A drone's tail is held down on its boom and must be thrown upward when a lock is drawn; design the seat that is bonded inside the boom, about 22 mm wide there, for 100 aircraft a year. With x from the nose and z from the belly line, the tail rests at z = 78 and brings two stepped pegs at x = 1106 and 1133, 6.44 mm across above z = 75.6, 4.4 mm at the waist and 2.94 mm at the tip, which reaches z = 63.5; a spring of 7 mm outside and 1 mm wire stands on z = 63 at x = 1119 and pushes with 40 N, and a 1.8 mm lock rod passes at z = 70 through the front peg to x = 1111. Two 1.8 mm control rods with 2 mm ends slide past at y ±5.5, z = 70, 3 mm square carbon tubes along both walls end at x = 1100, and the air presses the tail down with 10 N.

The pegs must sit without shake yet leave at once. Each socket therefore guides its peg only on two short lands, 3 mm at the tip and 6.5 mm at the top, and the peg is free after about 2 mm of lift. Sintering gives this crowded shape in one piece of PA12, and both lands are then reamed in a jig.

A spine 11 mm wide holds the sockets, with a 4 mm plate at each end bonded to the boom. Grooves narrow the spine to 8.6 mm where the control rods pass, and 2.5 mm holes in the rear plate guide them. The carbon tubes end in notches in the front plate, which set the seat level.

The lock rod reaches 1.7 mm into the nylon behind the front socket. With 0.4 mm allowed for a chamfer on its tip, half the spring's force there presses with 20 / (1.3 × 1.8) = 8.5 MPa, which nylon bears. The spring's last coil is bonded on a 4.8 mm spigot, so the spring stays behind.

CAD program (CadQuery, mm):

```python
"""Tail seat. The side longerons end in its front plate, and set it level."""

import math
import cadquery as cq

WALL = 0.8
GLUE = 0.1  # bond line
RIM = 0.18  # bond line between the rims of two skins, and on the free side of a shell
EASE = 0.35  # more room for glue at the pod's seams and flanks
POD = [
    (31, 19.5, 54.5, 17.5, 37, 0), (53, 14, 60, 22.5, 38, 0), (88, 9, 66, 27.5, 41, 0.01), (158, 3.5, 78, 33.5, 49, 0.04),
    (260, 0, 93.5, 37, 52, 0.06), (350, 4, 102, 37.5, 52, 0.06), (450, 16, 100, 33.5, 52, 0.06), (540, 26, 91.5, 27.5, 54, 0.04),
    (640, 35, 85, 23, 59.5, 0.01), (780, 45.5, 81, 17.5, 63, 0), (920, 53, 80, 13.5, 66.5, 0), (1040, 57.5, 81.5, 12, 69.5, 0),
    (1161, 60.5, 83.5, 11.5, 72, 0),
]
LONGERON = 3
LONGERON_PLAY = 0.15
SIDE_LONGERON = ((226, 90, EASE), (900, 90, EASE), (1000, 90, EASE), (1045, 90, RIM), (1100, 90, EASE))  # over the belly opening and on into the tail seat
ROD_Z = 70
ROD_Y = 5.5
LOCK_BORE = 2.3
SEAT_FROM = 1096
SEAT_TO = 1144
SEAT_Z = 78
SEAT_W = 11
SEAT_END = 4
SPINE_W = 8.6
ROD_WAY = (4, 5)
PEG_X = (1106, 1133)
PEG_FROM = 63.5
PEG_D = 6.5
PEG_TIP = 3
PEG_LAND = 2
PEG_LEAD = 0.4
SPRING_X = 1119
SPRING_D = 7
SPRING_WIRE = 1
SPRING_FROM = 63
SPRING_SPIGOT = 4
SIDES = (1, -1)  # right, left


def cos(degrees):
    return math.cos(math.radians(degrees))


def steps(start, end, count):
    return [start + (end - start) * k / count for k in range(count + 1)]


def between(rows, x):
    """The other columns at x, on smooth curves through the rows."""

    def slope(k, i):
        pairs = [(a, b) for a, b in zip(rows, rows[1:]) if rows[k] in (a, b)]
        return sum((b[i] - a[i]) / (b[0] - a[0]) ** 2 for a, b in pairs) / sum(1 / (b[0] - a[0]) for a, b in pairs)

    k = min(max(sum(row[0] <= x for row in rows) - 1, 0), len(rows) - 2)
    a, b = rows[k], rows[k + 1]
    h = b[0] - a[0]
    t = (x - a[0]) / h
    return [(1 + 2 * t) * (1 - t) ** 2 * a[i] + t * (1 - t) ** 2 * h * slope(k, i) + t * t * (3 - 2 * t) * b[i] + t * t * (t - 1) * h * slope(k + 1, i) for i in range(1, len(a))]


def pod_row(x):
    """Bottom, top, half width, widest line and fullness at x."""
    return between(POD, x)


def pod_surface(x, angle):
    """The outside at x; the angle runs from the top (0) over the right side to the keel (180)."""
    low, high, half, mid, full = pod_row(x)
    s, c = cos(90 - angle), cos(angle)
    swell = 1 + 4 * full * s * s * c * c
    return cq.Vector(x, half * s * swell, mid + (high - low) / 2 * c * swell + ((high + low) / 2 - mid) * c * c)


def pod_normal(x, angle):
    along = pod_surface(x + 0.1, angle) - pod_surface(x - 0.1, angle)
    return along.cross(pod_surface(x, angle + 0.1) - pod_surface(x, angle - 0.1)).normalized()


def pod_point(x, angle, inset=0):
    n = pod_normal(x, angle)
    return pod_surface(x, angle) - cq.Vector(0, n.y, n.z) * (inset / (1 - n.x**2))


def pod_ring(x, inset, ease=0):
    points = [pod_point(x, angle, inset + ease * cos(2 * angle) ** 2) for angle in range(0, 360, 10)]
    return cq.Wire.assembleEdges([cq.Edge.makeSpline(points, periodic=True, parameters=list(range(len(points) + 1)))])


def pod_rings(start, end, inset, ease=0, count=4):
    return [pod_ring(x, inset, ease) for x in steps(start, end, count)]


def longeron_frame(path, x):
    """Middle of a longeron's section on the right shell, and the ways out of the pod and down its wall."""
    angle, bond = between(path, x)
    normal = pod_normal(x, angle)
    out = cq.Vector(0, normal.y, normal.z).normalized()
    return pod_point(x, angle, WALL + bond) - out * (LONGERON / 2), out, cq.Vector(0, out.z, -out.y)


def longeron_corners(path, x, grow=0):
    middle, out, down = longeron_frame(path, x)
    return [middle + (out * a + down * b) * (LONGERON / 2 + grow) for a, b in ((1, -1), (-1, -1), (-1, 1), (1, 1))]


def longeron_room(path, start, end, grow):
    """The room of the right longeron between start and end, open toward the shell that brings it."""
    aside = cq.Vector(0, 15, 0)
    sections = []
    for x in steps(start, min(end, path[-1][0] + 0.5), 2):
        top, inner, low, _ = longeron_corners(path, x, grow)
        sections.append(cq.Wire.makePolygon([top, inner, low, low + aside, top + aside], close=True))
    return cq.Workplane(obj=cq.Solid.makeLoft(sections))


length, middle, shoulder = SEAT_TO - SEAT_FROM, (SEAT_FROM + SEAT_TO) / 2, PEG_FROM + PEG_LEAD + PEG_LAND

pod = cq.Workplane(obj=cq.Solid.makeLoft(pod_rings(SEAT_FROM - 1, SEAT_TO + 1, WALL + RIM, EASE)))
room = longeron_room(SIDE_LONGERON, SEAT_FROM - 1, SEAT_TO, LONGERON_PLAY)
seat = (
    cq.Workplane("XY", origin=(middle, 0, 0))
    .rect(length, SEAT_W)
    .extrude(SEAT_Z)
    .rarray(length - SEAT_END, 1, 2, 1)
    .rect(SEAT_END, 30)
    .extrude(SEAT_Z)
    .intersect(pod)
    .cut(room)
    .cut(room.mirror("XZ"))
)

tip, wide = PEG_TIP / 2, PEG_D / 2
socket = (
    cq.Workplane("XZ")
    .polyline([(0, PEG_FROM - 0.8), (tip, PEG_FROM - 0.8), (tip, shoulder), (wide, shoulder + wide - tip), (wide, SEAT_Z - PEG_LEAD), (wide + PEG_LEAD, SEAT_Z), (0, SEAT_Z)])
    .close()
    .revolve(360, (0, 0, 0), (0, 1, 0))
)
for x in PEG_X:
    seat = seat.cut(socket.translate((x, 0, 0)))

spring = cq.Workplane("XY", origin=(SPRING_X, 0, SPRING_FROM))
seat = seat.cut(spring.circle(SPRING_D / 2 + 0.3).extrude(20))
seat = seat.union(spring.circle(SPRING_D / 2 - SPRING_WIRE - GLUE).extrude(SPRING_SPIGOT))  # the spring's end coil is bonded on it

rod_ways = (
    cq.Workplane("XY", origin=(SEAT_FROM, 0, ROD_Z))
    .pushPoints([(0, side * (SPINE_W + ROD_WAY[0]) / 2) for side in SIDES])
    .box(length - SEAT_END, *ROD_WAY, centered=(False, True, True))
)
seat = seat.cut(rod_ways)
seat = seat.cut(cq.Workplane("XY", origin=(SPRING_X, 0, ROD_Z)).box(SPRING_D - 2, SEAT_W, ROD_WAY[1]))

# the rear plate guides the rods
guides = (
    cq.Workplane("YZ", origin=(SEAT_TO, 0, ROD_Z))
    .pushPoints([(side * ROD_Y, 0) for side in SIDES])
    .circle(1.25)
    .extrude(-SEAT_END)
)
seat = seat.cut(guides)
seat = seat.cut(cq.Workplane("YZ", origin=(SEAT_FROM, 0, ROD_Z)).circle(LOCK_BORE / 2).extrude(length))

result = seat
```
